On the outside of a ball nut, a steel tube carries balls across a flat. It must be held down without play, yet come off with a screwdriver for service.

Datum: the point on the flat under the tube's middle. X runs along the nut, Y across it, Z up.

- Tube: 5 mm in diameter, lying on the flat. It is straight for 5.8 mm each way from the datum, along a line turned 43° from +Y towards +X. Each end then bends on a 6 mm radius and slopes down into the nut at 47°, parallel to Y: at X +6.3 on the +Y side, at X −6.3 on the other.
- Two tapped M3 holes at Y +11.5 and −11.5, for pan-head screws with 5.6 mm heads.
- The same arrangement repeats every 15 mm along X.
- The nut slides into a 58 mm bore whose axis lies 21.5 mm below the flat. Everything must stay inside it.
- Grease and some coolant mist.
- 4,000 a year; no money for a press tool.

A saddle with two lugs does this in one piece of 0.8 mm DC01 sheet, laser cut, formed and zinc plated against the mist. Laser cutting saves the blanking tool, but a press brake can't do the forming: the saddle is too narrow for its punch and the feet are too short for its die. Instead, a 5.3 mm bar pushes the blank into a 6.9 mm slot in a hand press. The bar stands 4.85 mm out of a flat shoulder, which presses the feet and lugs flat at the end of the stroke. Two milled blocks are all the tooling.

The saddle is 5.3 mm wide inside, an easy fit over the tube, but only 4.85 mm high. It meets the tube with its feet 0.15 mm off the flat. Tightening the screws closes that gap, and the springing sheet keeps the tube pressed down.

The lugs sit at opposite corners, because the screws lie on a line 43° from the tube. Their 3.4 mm holes are 23 mm apart and leave the heads clear of the bends.

Beside the saddle the feet end 5.3 mm from its centre line. Neighbours are 15 × cos 43° = 11.0 mm apart across the saddles, so about 0.4 mm stays free. The saddle is 14 mm long, so it reaches 1.2 mm over each bend. There the tube's side has moved by less than 0.1 mm, within the 0.15 mm of play. Its top corners reach about 28.1 mm from the bore's axis, inside the 29 mm radius.

The part in CadQuery (millimetres):

```python
"""Tube clamp."""

import math

import cadquery as cq

TUBE_D = 5
SKEW = 43
SHEET, SHEET_BEND = 0.8, 0.5
SADDLE_L, SADDLE_W = 14, 5.3
NIP = 0.15  # the saddle meets the tube while its feet are so far off the flat
FOOT, CLAMP_CORNER = 5.3, 0.5
LUG_R, LUG_CORNER = 2.9, 2.5
SCREW_CLEAR = 3.4
SCREW_Y = 11.5
SADDLE_H = TUBE_D - NIP
LUG_X = SCREW_Y * math.sin(math.radians(SKEW))  # from its saddle
LUG_Y = -SCREW_Y * math.cos(math.radians(SKEW))


def clamp_plan():
    """The clamp from above, saddle along Y, as a block taller than the clamp."""
    end = SADDLE_L / 2
    side = [(LUG_X - LUG_R, LUG_Y - LUG_R), (LUG_X + LUG_R, LUG_Y - LUG_R), (LUG_X + LUG_R, -end),
            (FOOT, 0), (FOOT, end), (LUG_R - LUG_X, end)]
    block = (
        cq.Workplane("XY")
        .polyline(side + [(-x, -y) for x, y in side])
        .close()
        .extrude(2 * SADDLE_H)
    )
    block = (
        block.edges("|Z")
        .filter(lambda e: abs(e.Center().x) > LUG_X or abs(e.Center().y) > -LUG_Y)
        .fillet(LUG_CORNER)
    )
    block = (
        block.edges("|Z")
        .filter(lambda e: abs(e.Center().x) < FOOT + 0.01 and abs(e.Center().y) < end + 0.01)
        .fillet(CLAMP_CORNER)
    )
    screws = (
        cq.Workplane("XY")
        .pushPoints([(LUG_X, LUG_Y), (-LUG_X, -LUG_Y)])
        .circle(SCREW_CLEAR / 2)
        .extrude(2 * SADDLE_H)
    )
    return block.cut(screws)


plan = clamp_plan()
half = LUG_X + 2 * LUG_R
inner, outer = SADDLE_W / 2, SADDLE_W / 2 + SHEET
profile = [(inner, SADDLE_H), (inner, 0), (half, 0), (half, SHEET),
           (outer, SHEET), (outer, SADDLE_H + SHEET)]
clamp = (
    cq.Workplane("XZ")
    .polyline(profile + [(-x, z) for x, z in reversed(profile)])
    .close()
    .extrude(half, both=True)
)
for height, radius in ((0, SHEET_BEND + SHEET), (SHEET, SHEET_BEND),
                       (SADDLE_H, SHEET_BEND), (SADDLE_H + SHEET, SHEET_BEND + SHEET)):
    clamp = (
        clamp.edges("|Y")
        .filter(lambda e: abs(e.Center().z - height) < 0.01 and abs(e.Center().x) < half - SHEET)
        .fillet(radius)
    )

result = clamp.intersect(plan)
```
